The front of a jack's frame rests on the floor through this piece and rocks on it as the jack opens.

- The frame tilts forward from 0 to 46 degrees. Its rocking axis must stay 38 mm above the floor throughout.
- Two frame plates stand on the piece. They are 15 mm thick and 96 mm apart inside. Their lower edges follow a 30 mm radius about the rocking axis, from straight below it to 46 degrees forward, and then run on straight, in tangent, for 20 mm.
- Load: 60 kN downward, and up to 69 kN if the jack's wheels rise off the floor. Under a chocked truck the piece also has to slide on the concrete.
- The jack must fit a space 300 mm wide and should stand firmly sideways.
- Wet, gritty floors. 1,500 a year.

Rolling at a constant height needs a sole of 38 mm radius about the rocking axis, and the plates' edges are at 30 mm. An 8 mm strip fills the difference. I laser cut it from S355 and bend it on the brake; the 30 mm inside radius is nearly four thicknesses, so it bends without cracking. Flat, the finished strip is only 47 mm from heel to toe, and a die for this radius is some 100 mm wide. So the blank is cut 130 mm long, bent across its middle, and sawn to size at heel and toe. It is then welded under both plates and painted.

The curve covers 46 degrees, the whole tilt. The straight 20 mm beyond it lies flat on the floor at full height, where the jack is least steady.

The strip is 234 mm wide and reaches 54 mm past the plates on each side. That steadies the empty jack. Under load it adds little: an overhang begins to bend with about 3 kN at its edge (47 x 8² / 6 = 500 mm³, at 355 MPa and 54 mm). Sideways, the loaded jack therefore stands on little more than the 126 mm across its plates, and must be set on level floor with the load over its middle. Spread evenly, 69 kN would be 295 N per mm of floor contact, but the strip gives a little, so more of it comes down under the plates. The sole is plain, so that it can slide.

CAD program (CadQuery, mm):

```python
"""Foot."""

from math import cos, radians, sin
import cadquery as cq


def swung(point, angle):
    """A point of a plane, turned anticlockwise about the origin."""
    c, s = cos(radians(angle)), sin(radians(angle))
    return point[0] * c - point[1] * s, point[0] * s + point[1] * c


SHEET = 8
WHEEL_D = 76
FOOT_W, FOOT_ARC, FOOT_TOE = 234, 46, 20


def foot_line(radius):
    """A face of the foot from heel to toe, about the centre of its curve, with the middle of the curve lowest."""
    heel, middle, knee = (swung((0, -radius), a) for a in (-FOOT_ARC / 2, 0, FOOT_ARC / 2))
    return heel, middle, knee, swung((FOOT_TOE, -radius), FOOT_ARC / 2)


sole, top = foot_line(WHEEL_D / 2), foot_line(WHEEL_D / 2 - SHEET)
foot = (
    cq.Workplane("XZ")
    .moveTo(*sole[0])
    .threePointArc(sole[1], sole[2])
    .lineTo(*sole[3])
    .lineTo(*top[3])
    .lineTo(*top[2])
    .threePointArc(top[1], top[0])
    .close()
    .extrude(FOOT_W / 2, both=True)
)

result = foot
```
